A robot track's bed stands on ten feet, and this part joins each foot to a steel box beam, 100 mm wide with a 6 mm wall. Take the beam's outer face as x = 0, with x outward, and the middle of the foot as y = 0. Between its rounded corners the beam's underside is flat from x = -88 to -12. Two 12 mm steel webs brace the foot against the beam's side at y = ±96 to ±108, and reach out to x = 62. Below, a floor plate takes two M16 studs at x = 34, y = ±72, and a levelling screw M16 has to push down on it at x = 34, y = 0. Anchor holes of 18 mm at x = 74, y = ±104 must stay open to a drill from above. One foot may carry 7 kN. The hall is dry; 1,500 are needed a year.

The foot has to pass 7 kN from a beam to a screw that stands 34 mm outside it, and has to be adjustable. A flat plate of S235 does this and welds directly to the beam and the webs. It is laser-cut, 150 x 220 x 20 mm.

At the beam's outer face the bending moment is 7,000 · 34 = 238 Nm. Over 220 x 20 mm that gives 16 MPa, so strength is not the limit. The thickness also gives the M16 levelling screw 20 mm of thread, 1.25 diameters.

The plate reaches in to x = -88, as far as the underside is flat, for a long weld. Outward it ends at x = 62, flush with the webs. That leaves 3 mm to the edge of the anchor holes. The studs pass through 17.5 mm clearance holes. These holes and the thread are made after welding, so that heat doesn't shift them.

The part in OpenSCAD (millimetres):

```openscad
// Foot plate. x counts from the middle of the bed, so the beam's outer face is at x = 300; z = 0 is the plate's underside.

$fn = 96;

eps = 0.01;
CLEAR_16 = 17.5;
JACK_D = 16;

FOOT_L = 220;
FOOT_X = [212, 362];
FOOT_T = 20;
FOOT_SCREW_X = 334;
FOOT_SCREW_Y = 72;

function span(length, middle = 0) = [middle - length / 2, middle + length / 2];

module through_hole(x, y, d) {
    translate([x, y, -eps])
        cylinder(d = d, h = FOOT_T + 2 * eps);
}

module plate(x, y, t, r) {
    linear_extrude(t)
        offset(r)
            translate([x[0] + r, y[0] + r])
                square([x[1] - x[0] - 2 * r, y[1] - y[0] - 2 * r]);
}

difference() {
    plate(FOOT_X, span(FOOT_L), FOOT_T, 2);

    // studs
    for (y = [-FOOT_SCREW_Y, FOOT_SCREW_Y])
        through_hole(FOOT_SCREW_X, y, CLEAR_16);

    // jack screw
    through_hole(FOOT_SCREW_X, 0, JACK_D);
}
```
